- Drives a grinding spindle from a 4 kW motor by a flat belt 40 mm wide.
- Datum: the motor's mounting face, distances outward along the shaft, mm.
- Shaft: 28 x 60 with key 8 x 7, a shoulder at 0 and an M10 thread in its end.
- Axial retention: a washer 40 x 4 under an M10 bolt.
- Belt's middle at 45. The belt has no other guidance on this pulley.
- Driven pulley: 125 diameter; the spindle should turn at about 2,600 rpm.
- Motor: 2,890 rpm, 13 N m, peaks of 29 N m.
- A mounting plate with a 110 opening covers 0 to 15; a guard's inner face is at 100.
- Dry drive room, dust possible.
- 120 needed each year.

The speed sets the diameter: 2,890 x 112/125 = 2,590 rpm. At 112 mm the belt pulls 13/0.056 = 230 N, or 520 N at the peak. C45 bar, turned, carries that easily and takes a broached keyway.

The face is 50 mm wide for the 40 mm belt. It falls by 0.5 mm in radius toward each edge, so the belt runs to the middle without flanges. Bore and crown are turned in one chucking, which keeps them concentric.

The face begins at 20 mm, 5 clear of the mounting plate. Only the 50 mm hub passes through the plate's opening to the shaft's shoulder.

The bore is 61 mm long, 1 mm more than the shaft, so the end bolt clamps the hub and not the shaft. A recess of 44 mm takes the washer.

CAD program (build123d, mm):

```python
"""Motor pulley."""

import math
from build123d import *

MOTOR_Y = 620
MOTOR_PULLEY_D = 112
MOTOR_HUB_L = 61
PULLEY_W = 50
BELT_Y = 665
KEYWAYS = {12: (4, 7.8), 18: (6, 11.8), 25: (8, 15.8), 28: (8, 17.3)}  # DIN 6885 in a hub: width, and floor from the axis
ADD, CUT = Mode.ADD, Mode.SUBTRACT


def ends(span):
    return sorted(span) if isinstance(span, (tuple, list)) else (-span / 2, span / 2)


def about(middle, width):
    return middle - width / 2, middle + width / 2


def outline(corners):
    """A sketch through corners (u, v) or (u, v, radius)."""
    with BuildSketch(mode=Mode.PRIVATE) as sketch:
        with BuildLine():
            Polyline([c[:2] for c in corners], close=True)
        make_face()
        for u, v, radius in (c for c in corners if len(c) == 3 and c[2]):
            fillet(sketch.vertices().sort_by_distance((u, v, 0))[0], radius)
    return sketch.sketch


def block(x, y, z, mode=ADD):
    spans = [ends(s) for s in (x, y, z)]
    with Locations(tuple(low for low, _ in spans)):
        Box(*(high - low for low, high in spans), align=Align.MIN, mode=mode)


def turned(corners, mode=ADD):
    """Revolves corners (diameter, z) or (diameter, z, radius) about z."""
    revolve(Plane.XZ * outline([(d / 2, *rest) for d, *rest in corners]), Axis.Z, mode=mode)


def flank(start, steps, edge, side):
    """The corners of steps (diameter, up to z) outside (1) or inside (-1); edges are chamfered by edge, or by a step's third number."""
    free = -side * math.inf
    sizes, corners = [free] + [s[0] for s in steps] + [free], []
    for (d, to, *own), before, after in zip(steps, sizes, sizes[2:]):
        first, last = (max(0, min(own[0] if own else edge, side * (d - other) / 2)) for other in (before, after))
        corners += [(d - 2 * side * first, start), (d, start + first), (d, to - last), (d - 2 * side * last, to)]
        start = to
    return list(dict.fromkeys((round(d, 6), round(z, 6)) for d, z in corners))


def keyway(bore, span):
    """On the +y side of a bore along z."""
    width, floor = KEYWAYS[bore]
    block(width, (0, floor), span, CUT)


def crowned(d, hub, middle):
    """A flat-belt pulley with its hub from z = 0 and its face about middle."""
    low, high = about(middle, PULLEY_W)
    turned([(0, 0), (hub - 2, 0), (hub, 1), (hub, low, 3), (d - 1, low, 1), (d, low + 12), (d, high - 12), (d - 1, high, 1), (0, high)])


with BuildPart() as part:
    crowned(MOTOR_PULLEY_D, 50, BELT_Y - MOTOR_Y)
    turned([(0, 0), *flank(0, [(28, MOTOR_HUB_L), (44, 70)], 0.5, -1), (0, 70)], CUT)
    keyway(28, (0, MOTOR_HUB_L))

result = part.part
```
